The link between shoulder and elbow of a carving robot. Datum: x along the link from the shoulder axis, y along that axis, z up.

- Shoulder gearbox, entering from +y: flange face at y 10, body 300 mm across to y -60, sixteen M16 on 345.
- Elbow gearbox, entering from +y at x 1,150: face at y -125, body 240 across to y -205, sixteen M12 on 272.
- Balancer eye, 40 wide: 40 mm pin at x 0, z 185; fork gap 42 at the pin, centred on y -105; 40 kN.
- Shoulder buffer, 80 across, y -20 to 20, on radius 240: stopped at 111.5° and 262.5° from x toward z, with 71 kN.
- Elbow stop pin: 50 mm, 50 deep, at x 950 from y -140.
- Hose clamps on the outer side at x 165 and 860, y -328.
- Peak torque: 17 kN m at the shoulder, 11.5 at the elbow.
- Slurry; 60 a year.

Two gearbox seats, a balancer fork, stops and clamp pads on one stiff beam call for a casting. Ductile iron is stiff and tough enough for the stops, and a sand mould suits 60 a year. A welded box would need many pieces and would distort at the seats.

One core leaves a closed box with 14 mm walls. Its slimmest part is about 220 x 140 mm. Taken as a rectangle it has a section modulus of 529 cm³, so even the full 17 kN m gives 32 N/mm². Stiffness and sound casting set the wall, not strength.

Both gearbox seats face the same way and are milled in one set-up, which keeps the axes parallel. The thinner fork ear is about 20 mm thick at the pin; with half the balancer's force it bears 20,000 / (40 x 20) = 25 N/mm². The ears' draft opens the gap to 46 mm at the pin, which misses the 42 asked for, so the eye can sit 3 mm off centre; its spherical bearing allows that, and even the whole 40 kN on this ear would give only 50 N/mm². To hold the eye, each ear's inner face must be cast 5 mm further in, and the gap milled to 42 mm from above, down to z 150. Two cast lugs meet the shoulder buffer, and a boss takes the elbow's stop pin.

The model, in CadQuery:

```python
"""Link arm."""

import math
import cadquery as cq

PITCH = {12: 1.75, 16: 2}
DRILL_POINT = 140
STOCK = 3  # on the machined faces of castings
Z_TO_Y = cq.Location((0, 0, 0), (1, 0, 0), -90)


def polar(r, angle):
    return r * math.cos(math.radians(angle)), r * math.sin(math.radians(angle))


def lathe(profile, x=0):
    """The solid with these corners (radius, y) about the line along Y at x; a third number rounds its corner."""
    corner = [cq.Vector(p[0], p[1]) for p in profile]
    outline = cq.Workplane("XY", origin=(x, 0, 0)).moveTo(corner[0].x, corner[0].y)
    for k, p in enumerate(profile[1:], 1):
        come, go = (corner[k] - corner[k - 1]).normalized(), (corner[(k + 1) % len(corner)] - corner[k]).normalized()
        back = p[2] * math.tan(come.getAngle(go) / 2) if len(p) > 2 else 0
        start, end = corner[k] - come * back, corner[k] + go * back
        outline = outline.lineTo(start.x, start.y)
        if back:
            outline = outline.tangentArcPoint((end.x, end.y), relative=False)
    return outline.close().revolve(360, (0, 0), (0, 1))


def bore(d, x, z, low, high):
    """The room of a round face or bore along Y, from y low to high."""
    return cq.Workplane("XZ", origin=(x, low, z)).circle(d / 2).extrude(low - high).val()


def belt_outline(*wheels):
    """The wire of a string round these circles (x, y, radius), listed anticlockwise."""
    normals = []
    for (x0, y0, r0), (x1, y1, r1) in zip(wheels, wheels[1:] + wheels[:1]):
        normals.append(math.degrees(math.atan2(y1 - y0, x1 - x0) - math.acos((r0 - r1) / math.hypot(x1 - x0, y1 - y0))))
    edges = []
    for k, (x, y, r) in enumerate(wheels):
        start, end, (nx, ny, nr) = normals[k - 1], normals[k], wheels[(k + 1) % len(wheels)]
        arc = [cq.Vector(x, y) + cq.Vector(*polar(r, a)) for a in (start, start + (end - start) % 360 / 2, end)]
        edges += [cq.Edge.makeThreePointArc(*arc), cq.Edge.makeLine(arc[2], cq.Vector(nx, ny) + cq.Vector(*polar(nr, end)))]
    return cq.Wire.assembleEdges(edges)


def drafted(wheels, low, high, draft=2):
    """belt_outline from height low to high, narrowing by the draft on the way."""
    less = abs(high - low) * math.tan(math.radians(draft))
    ends = [belt_outline(*[(x, y, r - d) for x, y, r in wheels]).moved(cq.Location((0, 0, z))) for z, d in ((low, 0), (high, less))]
    return cq.Solid.makeLoft(ends, True)


def rounded_box(width, depth, radius, x=0, y=0):
    return [(x + i * (width / 2 - radius), y + j * (depth / 2 - radius), radius) for i, j in ((1, 1), (-1, 1), (-1, -1), (1, -1))]


def section(x, y0, y1, z0, z1, n, slope):
    """The outline across X at x: y0 to y1 wide at height 0, z0 to z1 high. n: 2 an ellipse, 3 full, 6 nearly square. Both halves lean in from the middle by slope, the draft."""
    y, half, edges = (y0 + y1) / 2, (y1 - y0) / 2, []
    for high in (z1, z0):
        lean = min(slope * abs(high), 0.6 * half)
        turns = [k * math.pi / 400 for k in range(401)]
        rise = [abs(math.sin(t)) ** (2 / n) if 0 < k < 400 else 0 for k, t in enumerate(turns)]
        fine = [cq.Vector(x, y + (half - lean * r) * math.copysign(abs(math.cos(t)) ** (2 / n), math.cos(t)), high * r) for t, r in zip(turns, rise)]
        run = [0]
        for a, b in zip(fine, fine[1:]):
            run.append(run[-1] + (b - a).Length)
        points = [fine[0]]
        for k in range(1, 12):
            s = run[-1] * k / 12
            i = sum(r <= s for r in run) - 1
            points.append(fine[i] + (fine[i + 1] - fine[i]) * ((s - run[i]) / (run[i + 1] - run[i])))
        points.append(fine[-1])
        ways = [cq.Vector(0, -lean, way * high).normalized() * (run[-1] / 12) for way in (1, -1)]
        edges.append(cq.Edge.makeSpline(points, tangents=ways, parameters=list(range(13)), scale=False))
    return cq.Wire.assembleEdges(edges)


def dome(s, depth):
    """Rows that close the end s over depth."""
    x, y0, y1, z0, z1, n = s
    y, out = (y0 + y1) / 2, []
    for f in (0.12, 0.2, 0.3, 0.4, 0.5, 0.6, 0.7, 0.8, 0.87, 0.93, 0.97, 0.99, 1):
        out.append((x + depth * (1 - math.sqrt(1 - f * f)), y + (y0 - y) * f, y + (y1 - y) * f, z0 * f, z1 * f, n))
    return out


def even(rows):
    """Rows at even steps, on curves that pass through the given ones and never overshoot them: a loft through uneven sections bulges."""
    steps = [math.hypot(b[0] - a[0], max(abs(v - u) for u, v in zip(a[1:5], b[1:5]))) for a, b in zip(rows, rows[1:])]
    rates = [[(v - u) / h for u, v in zip(a, b)] for a, b, h in zip(rows, rows[1:], steps)]
    slopes = [rates[0], *([2 * p * q / (p + q) if p * q > 0 else 0 for p, q in zip(a, b)] for a, b in zip(rates, rates[1:])), rates[-1]]
    out, count = [], min(max(round(sum(steps) / 15), 20), 60)
    for i in range(count):
        s, k = i * sum(steps) / (count - 1), 0
        while k < len(steps) - 1 and s > steps[k]:
            s, k = s - steps[k], k + 1
        t, h = s / steps[k], steps[k]
        out.append([(1 + 2 * t) * (1 - t) ** 2 * a + t * (1 - t) ** 2 * h * p + t * t * (3 - 2 * t) * b + t * t * (t - 1) * h * q for a, b, p, q in zip(rows[k], rows[k + 1], slopes[k], slopes[k + 1])])
    return out


def laid(rows, wall, start, end):
    def slope(k, i):
        before, after = rows[max(k - 1, 0)], rows[min(k + 1, len(rows) - 1)]
        return (after[i] - before[i]) / (after[0] - before[0])

    inner = [(r[0], *(r[i] + wall * math.hypot(1, slope(k, i)) * (1 if i % 2 else -1) for i in range(1, 5)), r[5]) for k, r in enumerate(rows)]
    first, last = [(r[0] + way * wall, *r[1:]) for r, way in ((inner[0], 1), (inner[-1], -1))]
    return even(dome(first, start - wall) + inner[1:-1] + dome(last, wall - end)[::-1])


def body(rows, start, end, wall=0.0, draft=1.5):
    """A smooth solid along X through rows (x, y0, y1, z0, z1, n).
    start, end: the depth of the dome that closes that end inside the first or last x; the next row lies further in.
    With wall: the room inside."""
    rows = laid(rows, wall, start, end)
    near = [(rows[max(k - 1, 0)], rows[min(k + 1, len(rows) - 1)]) for k in range(len(rows))]
    steep = [min(math.hypot(1, max(abs(b[1] - a[1]), abs(b[2] - a[2])) / (b[0] - a[0])), 4) for a, b in near]
    return cq.Solid.makeLoft([section(*r, math.tan(math.radians(draft)) * s) for r, s in zip(rows, steep)])


LINK = 1150
RANGE = {"A2": (-146, 0)}


class Reducer:
    """Cycloidal. The case's flange lies from flange_at back."""

    def __init__(self, body, flange, length, flange_at, flange_thick):
        self.body = body
        self.flange = flange
        self.length = length
        self.flange_at = flange_at
        self.flange_thick = flange_thick


REDUCER_2 = Reducer(300, 380, 130, 30, 30)
REDUCER_3 = Reducer(240, 300, 125, 20, 25)


def case_threads(r, pcd, count, size, length, x, face, sink=0):
    """The tapped holes for a reducer's case bolts, evenly on a pitch circle in the face at that y."""
    thread = math.ceil(length + sink - r.flange_thick + 2 * PITCH[size])
    depth, core = thread + 3 * PITCH[size], (size - PITCH[size]) / 2
    tip = core / math.tan(math.radians(DRILL_POINT / 2))
    tool = lathe([(0, -depth - tip), (core, -depth), (core, -thread), (size / 2, -thread), (size / 2, 1), (0, 1)]).val()
    places = [polar(pcd / 2, 360 * (k + 0.5) / count) for k in range(count)]
    return [tool.moved(cq.Location((x + px, face, pz))) for px, pz in places]


def case_seats(r, x, out, deeper=1):
    """The face that a reducer's flange lies on, and the bore for its body. out: y of its output face."""
    face = out - r.flange_at - r.flange_thick
    return [bore(r.flange + 10, x, 0, face, face + STOCK + 1), bore(r.body, x, 0, out - r.length - deeper, face)]


CHEEK_IN = 70
CRANK = 185
BALANCER_Y = -105
FORK_GAP, FORK_OUT, FORK_IN, BALANCER_PIN = 42, -162, -60, 40
PIN_FACE, PIN_HEAD, PIN_LOCK = -158, (48, 8), -143  # y of the face under a balancer pin's head, and of the screw whose dog point enters the pin
PIN_SCREW = (10, 20)
BUFFER_D = 80
STOP_PIN_D = 50
STOP_PIN_DEEP = 50
STOP_BOSS = 90
STOP_2_R = 240
STOP_2_ANGLE = 260
STOP_MARGIN = 2.5
STOP_LUG = (64, 32)
LINK_WALL = 14
LINK_ROWS = [(-152, -302, -124, -149, 149, 3.4), (170, -322, -152, -152, 152, 4.2), (440, -322, -174, -134, 134, 4.5), (720, -318, -178, -116, 116, 4.5),
             (900, -312, -172, -110, 110, 4.2), (1040, -290, -148, -120, 120, 3.6), (1272, -268, -134, -124, 124, 3.2)]
LINK_ENDS = dict(start=160, end=135)
HUB_FACE = CHEEK_IN - REDUCER_2.flange_at - REDUCER_2.flange_thick
HUB = [(0, -215), (104, -215), (138, -150, 80), (138, -92, 30), (169, -64, 30), (169, -30, 6), (190, -25, 6), (190, HUB_FACE + STOCK), (0, HUB_FACE + STOCK)]  # radius, y, rounding
HUB_ROOM = [(0, -225), (90, -225), (120, -150, 60), (120, -80, 10), (134, -60), (147, -58), (147, 90), (0, 90)]
HEAD_OUT = -80  # y of reducer 3's output face
HEAD_FACE = HEAD_OUT - REDUCER_3.flange_at - REDUCER_3.flange_thick
HEAD = [(0, -250), (128, -234, 40), (150, -170, 60), (150, HEAD_FACE + STOCK), (0, HEAD_FACE + STOCK)]
HEAD_ROOM = [(0, -220), (104, -220, 10), (112, -203), (117, -203), (117, -50), (0, -50)]
STOP_3_R, STOP_3_FACE = 200, -140
STOP_3_X = LINK - STOP_3_R
HOSE_PADS, PAD_FACE = (165, 860), -328
HOSE_CLAMP_WIDE, HOSE_CLAMP_SCREW = 150, 8


def boss(d, high, x, top, way=1, draft=3):
    """A round boss that rises along Y, or against it, to y top."""
    root = d / 2 + high * math.tan(math.radians(draft))
    return cq.Solid.makeCone(root, d / 2, high, cq.Vector(x, top - way * high, 0), cq.Vector(0, way, 0))


def crank_lug(low, high):
    """One ear of the fork for the balancer's rod; it thins toward its tip."""
    ears = []
    for y, lean in ((low, -1.2), (high, 1.2)):
        place = Z_TO_Y * cq.Location((0, -80, y)) * cq.Location((0, 0, 0), (1, 0, 0), lean) * cq.Location((0, 80, 0))
        ears.append(belt_outline((0, -CRANK, 40), (0, -80, 66)).moved(place))
    return cq.Solid.makeLoft(ears, True)


STOP_2_ENDS = [STOP_2_ANGLE + RANGE["A2"][1] + STOP_MARGIN, STOP_2_ANGLE + RANGE["A2"][0] - STOP_MARGIN]  # where the buffer then lies in the link arm


def link_skin():
    gap = FORK_GAP / 2
    skin = (
        cq.Workplane(obj=body(LINK_ROWS, **LINK_ENDS))
        .union(lathe(HUB))
        .union(lathe(HEAD, LINK))
        .union(crank_lug(FORK_OUT, BALANCER_Y - gap))
        .union(crank_lug(BALANCER_Y + gap, FORK_IN))
    )
    for x in HOSE_PADS:
        for side in (1, -1):
            skin = skin.union(drafted(rounded_box(40, 30, 6, x, PAD_FACE - STOCK + 14.5), 0, side * HOSE_CLAMP_WIDE / 2, draft=1.1))
    skin = skin.union(boss(STOP_BOSS, 50, STOP_3_X, STOP_3_FACE + STOCK, draft=2))
    for x, z in (polar(STOP_2_R, a) for a in STOP_2_ENDS):
        skin = skin.union(drafted(rounded_box(*STOP_LUG, 8, x + (BUFFER_D + STOP_LUG[0]) / 2, -7), 0.45 * z, 1.08 * z, draft=1.2))
    return skin


def link_room():
    behind_stop = boss(STOP_BOSS, 60, STOP_3_X, STOP_3_FACE - STOP_PIN_DEEP - LINK_WALL, way=-1)
    return (
        cq.Workplane(obj=body(LINK_ROWS, wall=LINK_WALL, **LINK_ENDS))
        .cut(behind_stop)
        .union(lathe(HUB_ROOM))
        .union(lathe(HEAD_ROOM, LINK))
    )


LINK_SEATS = [
    *case_seats(REDUCER_2, 0, CHEEK_IN),
    *case_seats(REDUCER_3, LINK, HEAD_OUT),
    bore(STOP_BOSS + 6, STOP_3_X, 0, STOP_3_FACE, STOP_3_FACE + STOCK + 1),
    bore(STOP_PIN_D, STOP_3_X, 0, STOP_3_FACE - STOP_PIN_DEEP, STOP_3_FACE),
    *[bore(170, x, 0, PAD_FACE - STOCK - 1, PAD_FACE) for x in HOSE_PADS],
    bore(BALANCER_PIN, 0, CRANK, FORK_IN + 2 - 110, FORK_IN + 2),
    bore(PIN_HEAD[0] + 2, 0, CRANK, PIN_FACE - 10, PIN_FACE),
]
LINK_DRAINS = [bore(6.6, x, z, y - 1, y + 56) for x, y in ((0, -304), (LINK, -268)) for z in (-75, 0, 75)]  # the casting is also clamped by them
LINK_HOLES = [
    *case_threads(REDUCER_2, 345, 16, 16, 50, 0, HUB_FACE),
    *case_threads(REDUCER_3, 272, 16, 12, 35, LINK, HEAD_FACE, 13),
    *[bore(HOSE_CLAMP_SCREW, x, 0, PAD_FACE - 1, PAD_FACE + 31) for x in HOSE_PADS],
    cq.Workplane("XY", origin=(0, PIN_LOCK, CRANK + 43)).circle(PIN_SCREW[0] / 2).extrude(-26).val(),
    *LINK_DRAINS,
]

link = link_skin().cut(link_room())
link = link.cut(cq.Workplane("XY").newObject(LINK_SEATS), clean=False)
link = link.cut(cq.Workplane("XY").newObject(LINK_HOLES), clean=False)

result = link
```
